Leads cross a robot's turntable from a cable tray to the arm's column, and an 8 mm gas hose runs from the tray to a coupling on this cover, which shields them from spatter and knocks. The coupling has an M16 × 1.5 thread and a 38 mm flange. Measured from the turning axis at the turntable's top, the tray ends 150 mm behind, the column's face stands 62 mm to the side, and two posts with M5 threads end 172 mm to that side, 16 mm up, one 115 mm behind the axis and one 50 mm ahead. A rib 28 mm high and 16 mm wide runs out from the column's face to 150 mm beside the axis, its middle 150 mm ahead. The arm sweeps past from 215 mm up, and nothing may reach further than 265 mm from the axis; the yearly need is 300.

The cover is a hood 314 mm long, 173 mm high and 113 mm deep, open toward tray, column and turntable, so the leads can cross freely. At its rim by the column it stops 2 mm short of tray and column and 1 mm above the turntable; toward the outer wall the draft widens the gaps to about 5 mm at the tray and 4 mm at the turntable. From 104 mm ahead of the axis its underside is raised, and clears the rib by 12 mm. The arm passes 41 mm above it.

A deep hood with rounded, sloping corners would need many bends and welds in sheet. At 300 a year it is sand cast in aluminium with 5 mm walls and 1.5° of draft, and the open sides let the core out.

The two M5 screws go through the outer wall straight onto the posts, so they clamp metal on metal. A panel raised by 3 mm makes the wall 8 mm thick where the coupling's M16 thread is cut. Paint finishes it.

The part in build123d (millimetres):

```python
"""Side cover.

x runs forward from the turning axis and y up, with the turntable's top at y = 234.
z runs outward, to the right, from a plane 64 mm beside the axis.
LEDGE_Y and SIDE_COVER_Y are measured sideways from the axis, with minus to the right.
"""

import functools
from typing import NamedTuple
from build123d import *

UP = (0, 0, 1)
FRONT = (1, 0, 0)
FAR = (0, 1, 0)
BELOW = (Align.CENTER, Align.CENTER, Align.MAX)


def on(way, x=0, y=0, z=0):
    """A place whose own z axis points along way, out of a face."""
    return Location(Plane((x, y, z), x_dir=FAR if way[0] else FRONT, z_dir=way))


def spots(at, points):
    return [at * Pos(u, v) for u, v in points]


class Holes(NamedTuple):
    at: list
    d: float
    depth: float
    kind: str = "drill"  # drill, tap, ream, spotface, bore, or seat: a bore that fits, with a lead-in
    pitch: float = 0  # of a fine thread


DRAFT = 1.5
LEAD_IN = 0.5
CLEAR = {3: 3.4, 4: 4.5, 5: 5.5, 6: 6.6, 8: 9, 10: 11, 12: 13.5}
LEDGE_Y, LEDGE_SCREWS = -172, [(-115, 250), (50, 250)]
SIDE_COVER = [(-148, 235, 4), (104, 235, 4), (104, 258, 6), (166, 282, 64), (166, 408, 72), (-72, 408, 14), (-100, 377, 8), (-148, 377, 10)]
SIDE_PANEL, SIDE_PANEL_H = [(-130, 268, 8), (122, 268, 54), (122, 388, 54), (-62, 388, 10), (-90, 358, 8), (-130, 358, 8)], 3
SIDE_COVER_Y, SIDE_COVER_WALL, GAS_TAP = -64, 5, (0, 336)


def outline(points):
    """A sketch through corners (u, v, radius)."""
    with BuildSketch() as shape:
        Polygon(*[p[:2] for p in points], align=None)
        for u, v, radius in points:
            if radius:
                fillet(shape.vertices().sort_by_distance((u, v, 0))[0], radius)
    return shape.sketch


def inset(shape, amount):
    with BuildSketch() as smaller:
        add(shape)
        offset(amount=-amount)
    return smaller.sketch


def prism(at, shape, height, taper=0, mode=Mode.ADD):
    extrude(Plane(at) * shape, amount=height, taper=taper, mode=mode)


def machine(holes):
    for hole in holes.values():
        with Locations(*hole.at):
            Cylinder(hole.d / 2, hole.depth, align=BELOW, mode=Mode.SUBTRACT)
            if hole.kind == "seat":
                Cone(hole.d / 2, hole.d / 2 + LEAD_IN, LEAD_IN, align=BELOW, mode=Mode.SUBTRACT)


SIDE_COVER_H = SIDE_COVER_Y - LEDGE_Y + SIDE_COVER_WALL
SIDE_COVER_HOLES = {
    "screw holes": Holes(spots(on(UP, z=SIDE_COVER_H), LEDGE_SCREWS), CLEAR[5], SIDE_COVER_WALL),
    "gas coupling": Holes(spots(on(UP, z=SIDE_COVER_H + SIDE_PANEL_H), [GAS_TAP]), 16, SIDE_COVER_WALL + SIDE_PANEL_H, "tap", 1.5),
}


@functools.cache
def side_cover_skin():
    with BuildPart() as cover:
        prism(on(UP), outline(SIDE_COVER), SIDE_COVER_H, DRAFT)
        fillet(cover.edges().group_by(Axis.Z)[-1], 3)
        prism(on(UP, z=SIDE_COVER_H), outline(SIDE_PANEL), SIDE_PANEL_H, 35)
    return cover.part


@functools.cache
def side_cover_room():
    """The hood is open toward the column, the turntable and the cable tray."""
    rear, low, _ = SIDE_COVER[0]
    opened = [(u - 20 * (u == rear), v - 20 * (v == low), r) for u, v, r in SIDE_COVER]
    with BuildPart() as room:
        prism(on(UP), inset(outline(opened), SIDE_COVER_WALL), SIDE_COVER_H - SIDE_COVER_WALL, DRAFT)
    return room.part


with BuildPart() as cover:
    add(side_cover_skin())
    add(side_cover_room(), mode=Mode.SUBTRACT)
    machine(SIDE_COVER_HOLES)

result = cover.part
```
